The right front wheel of a robotic mower is a caster held from one side only. This part joins its swivel stem to its axle. The datum is the point on the ground under the swivel axis; x runs backward, y to the mower's right.

- Stem: stainless steel, with a 16 mm collar whose underside is at height 105 and an 8 mm spigot below it. The joint is permanent.
- Axle: at x = 30, height 47.5, running along y. Its end face is at y = 23 and tapped M5.
- Wheel: 95 mm in diameter, 38 mm wide, centred on y = 0, with a hub face at y = 20. Mud needs at least 7 mm over the tread.
- Worst load: the mower's whole weight, 160 N, upward through the wheel.
- Always wet, no paint to chip.
- 3,000 a year.

One bent strip can do this: flat over the wheel, then down beside it. I laser cut it from 4 mm stainless 304, which welds to the stem and needs no coating, and fold it once through 90° with a 5 mm inner radius.

The upright leg is 32 mm wide. The load's line lies 25 mm from its middle, so 160 N bends it by 4 N m, or 4,000 / (32 × 4² / 6) = 47 MPa. The 30 mm trail also twists the top plate, with about 35 MPa of shear. Both are well below yield.

The leg drops straight from the bend, then sweeps back to the axle, where it ends in a round eye with a 5.5 mm hole. Its inner face at y = 23 leaves 3 mm to the wheel's hub.

The top plate's underside is at height 101. It narrows toward the stem, because its rear corners would otherwise come closest to the tread; as cut, about 8 mm stays free. An 8.2 mm hole takes the stem's spigot for welding.

The model, in CadQuery:

```python
"""Right arm."""

import cadquery as cq

CASTER_R = 47.5
TRAIL = 30
ARM_T, ARM_W, ARM_Y, ARM_Z, ARM_BEND, ARM_KNEE = 4, 32, 23, 101, 5, 80
BUSH = (10, 13, 10, 16, 1.5)


def arm_leg():
    """The arm's upright part: straight down from the bend, then swept back to the axle."""
    half, way = ARM_W / 2, cq.Vector(TRAIL, CASTER_R - ARM_KNEE).normalized()
    across, mitre, end = cq.Vector(-way.y, way.x) * half, half * way.x / (1 - way.y), cq.Vector(TRAIL, CASTER_R)
    low, high = end - across, end + across
    mid = ARM_Y + ARM_T / 2
    return (
        cq.Workplane("XZ", origin=(0, ARM_Y, 0))
        .polyline([
            (half, ARM_Z - ARM_BEND),
            (-half, ARM_Z - ARM_BEND),
            (-half, ARM_KNEE - mitre),
            (low.x, low.y),
            (high.x, high.y),
            (half, ARM_KNEE + mitre),
        ])
        .close()
        .extrude(-ARM_T)
        .edges(cq.selectors.NearestToPointSelector((-half, mid, ARM_KNEE - mitre)))
        .fillet(34)
        .edges(cq.selectors.NearestToPointSelector((half, mid, ARM_KNEE + mitre)))
        .fillet(10)
        .moveTo(end.x, end.y)
        .circle(half)
        .extrude(-ARM_T)
        .moveTo(end.x, end.y)
        .circle(2.75)
        .cutThruAll()
    )


def arm_top():
    """It narrows over the tread, which has 8 mm of room for mud."""
    root, tip = ARM_Y - ARM_BEND, BUSH[3] / 2 + 1
    return (
        cq.Workplane("XY", origin=(0, 0, ARM_Z))
        .polyline([(ARM_W / 2, root), (-ARM_W / 2, root), (-tip, -tip - 2), (tip, -tip - 2)])
        .close()
        .extrude(ARM_T)
        .edges("|Z and <Y")
        .fillet(8)
        .moveTo(0, 0)
        .circle(4.1)
        .cutThruAll()
    )


bend = (
    cq.Workplane("XY", origin=(0, ARM_Y - ARM_BEND, ARM_Z - ARM_BEND))
    .moveTo(0, ARM_BEND + ARM_T / 2)
    .rect(ARM_W, ARM_T)
    .revolve(90, (0, 0, 0), (1, 0, 0))
)

result = arm_top().union(bend).union(arm_leg())
```
